The red emergency button of a delivery robot sits in an opening of its curved trunk; this part fills the opening and carries the button. Measure from the button's axis and inward from the trunk's skin.

- The skin is nearly upright there, with a radius of 217 mm.
- The opening is about 71 mm high, 163 wide at its foot and 95 at its top, with the axis at mid-height. These widths are taken to sharp corners; the corners are rounded by about 13 at the foot and 8 at the top.
- Behind the trunk, four bosses for 3.5 mm screws end 22 mm inside the skin, at 30 to each side and 44 above and below.
- The button fits a standard 22 mm hole, with a nut behind. Its head is 21 mm across and stands 16 mm above its panel, and fingers need room round it.
- A yellow ring, 65 mm outside and 45.5 inside, is stuck on the face.
- Passing luggage must not press the button, but a fist may hit it with 150 N.
- Tools open in one straight line.

Luggage slides along the skin, so the button has to lie below it. The plate forms a round well about 22 mm deep. The 16 mm head then ends some 6 mm under the surface, and the well's 45 mm mouth leaves room for fingers and fits inside the yellow ring.

The face follows the trunk's curve, so the part is moulded, in ABS. Skin, sides and well are 2 to 2.5 mm thick. Everything but the five holes, which are only 2.5 mm deep, is drafted toward the front, which lets the tool open straight; the draft leaves a gap of about 1 mm above and below at the skin.

The well's floor has a 22.3 mm hole for the button. The plate goes in from behind, and its ears, 78 mm wide and 102 high, bear on the trunk's four bosses, so no screw shows outside. A blow of 150 N pulls each screw with about 38 N. The gate sits on the lower ear, out of sight.

CAD program (CadQuery, mm):

```python
"""Stop plate.

The origin lies on the trunk's upright axis at floor level, with z up; the front, called the door side, looks toward -y.
The button's axis is at x = 0, z = 407, and meets the trunk's skin at y = -216.7.
"""

import math
import cadquery as cq

DRAFT = 1
SEAM = 0.4  # gap round covers and panels
BOSS_CLEAR_D = 4.5
TRUNK_FOOT, TRUNK_WAIST, TRUNK_TOP = (229, 266), (213.5, 550), (242.5, 885)  # radius, height
TRUNK_Z, RIM_Z = TRUNK_FOOT[1], TRUNK_TOP[1]
STOP_Z, STOP_WIDTHS, STOP_HEIGHT, STOP_CORNER_R = 407, (162, 94), 70, (12, 7)
WELL_D = 45
STOP_HOLE_D = 22.3
STOP_BACK_Y = -192
STOP_SCREWS = [(x, dz) for x in (-30, 30) for dz in (-44, 44)]  # from the button's axis


def across(y):
    """The upright plane at y, centred on the button's axis, with x to the right and z up; it faces the door side."""
    return cq.Workplane("XZ", origin=(0, y, STOP_Z))


def trapezoid(widths, height, radii, grow=0):
    """An outline with a lower and an upper width, its lower and upper corners rounded, grown on all sides."""
    lean = (widths[0] - widths[1]) / 2 / height
    slant = math.hypot(1, lean)
    low_x = widths[0] / 2 + grow * (slant + lean)
    high_x = widths[1] / 2 + grow * (slant - lean)
    y = height / 2 + grow
    return (
        cq.Sketch()
        .polygon([(-low_x, -y), (low_x, -y), (high_x, y), (-high_x, y), (-low_x, -y)])
        .vertices("<Y")
        .fillet(radii[0] + grow)
        .reset()
        .vertices(">Y")
        .fillet(radii[1] + grow)
        .reset()
    )


def trunk_body(inset=0):
    """The hourglass, or what lies inset under its skin."""
    foot, waist, top = ((r - inset, z) for r, z in (TRUNK_FOOT, TRUNK_WAIST, TRUNK_TOP))
    return (
        cq.Workplane("XZ")
        .moveTo(*foot)
        .threePointArc(waist, top)
        .lineTo(0, RIM_Z)
        .lineTo(0, TRUNK_Z)
        .close()
        .revolve(360, (0, 0, 0), (0, 1, 0))
    )


def stop_hat(grow, draft=DRAFT):
    """The stop plate's outline, drawn from its back toward the door side."""
    outline = trapezoid(STOP_WIDTHS, STOP_HEIGHT, STOP_CORNER_R, grow + 0.3)
    return across(STOP_BACK_Y).placeSketch(outline).extrude(40, taper=draft)


# ears behind the trunk
ears = (
    across(STOP_BACK_Y)
    .placeSketch(cq.Sketch().rect(78, STOP_HEIGHT + 32).vertices().fillet(8).reset())
    .extrude(2.5, taper=DRAFT)
)

well = across(STOP_BACK_Y).circle((WELL_D + 3) / 2).extrude(40, taper=-2)
hollow = stop_hat(-2.2).intersect(trunk_body(2.5)).cut(well)

plate = (
    stop_hat(-SEAM / 2)
    .intersect(trunk_body())
    .union(ears)
    .cut(hollow)
    .cut(across(STOP_BACK_Y - 2.5).circle((WELL_D - 1.5) / 2).extrude(40, taper=-2))
    .cut(across(STOP_BACK_Y).circle(STOP_HOLE_D / 2).extrude(3))
    .cut(across(STOP_BACK_Y).pushPoints(STOP_SCREWS).circle(BOSS_CLEAR_D / 2).extrude(3))
)

result = plate
```
